In a patient lift, a crank tilts the chest support as the frame rises. The crank pushes two coupling rods, and each rod's end lies between a pair of these arms on the crank's tube.

Needs, measured from the crank's axis:
- The crank's tube is steel, 20 mm in outside diameter. The arm must pass the full torque to it.
- The rod's pin is 8 mm in diameter, 26 mm from the axis and parallel to it.
- Both arms of a pair must hold the pin square, 11.5 mm apart inside.
- At worst the two rods together push 2,900 N, so each of the four arms takes 725 N.
- The movement is slow, indoors, some dozens of times a day.
- 1,600 a year.

With 725 N at 26 mm, each arm passes 19 N m to the tube. A weld round the tube does that without a key or clamp, so the arm is a flat piece of weldable S355, cut by laser.

Three millimetres is enough: the chamfers at the pin hole's mouths leave 2 mm of full bore, and on the 8 mm pin the bearing pressure there is 725/(8 × 2) = 45 MPa, which is little for S355. The outline is simply two circles and their tangents, 15 mm in radius round the tube and 10 mm round the pin. That leaves about 5 mm of steel round the tube's hole and 6 mm round the pin's.

The large hole is 20.2 mm, so the arm slides along the tube to its place before welding. The pin hole is finished to 8.1 mm afterwards, with one reamer through both arms of a pair. Welding pulls thin plates out of line, and holes finished beforehand would bind the pin. Small chamfers at the mouths guide it in.

The model, in CadQuery:

```python
"""Short arm."""

import math
import cadquery as cq


def polar(start, length, angle):
    """The point that lies length from start, angle degrees above the first axis."""
    return (start[0] + length * math.cos(math.radians(angle)), start[1] + length * math.sin(math.radians(angle)))


LEAD_IN = 0.5  # chamfer at the mouth of every seat
THIN_PLATE = 3
CRANK_TUBE_D = 20
SHORT_ARM = 26
LINK_END_R = 10
COUPLER_PIN_HOLE = 8.1


def crank_arm(hub, length, eye):
    tangent = math.degrees(math.acos((hub - eye) / length))
    return (
        cq.Workplane("XY")
        .moveTo(*polar((0, 0), hub, -tangent))
        .lineTo(*polar((length, 0), eye, -tangent))
        .threePointArc((length + eye, 0), polar((length, 0), eye, tangent))
        .lineTo(*polar((0, 0), hub, tangent))
        .threePointArc((-hub, 0), polar((0, 0), hub, -tangent))
        .close()
        .moveTo(0, 0)
        .circle(CRANK_TUBE_D / 2 + 0.1)
        .extrude(THIN_PLATE)
    )


result = (
    crank_arm(15, SHORT_ARM, LINK_END_R)
    .faces(">Z")
    .workplane(origin=(SHORT_ARM, 0, 0))
    .hole(COUPLER_PIN_HOLE)
    .edges("%CIRCLE")
    .edges(cq.selectors.RadiusNthSelector(0))
    .chamfer(LEAD_IN)
)
```
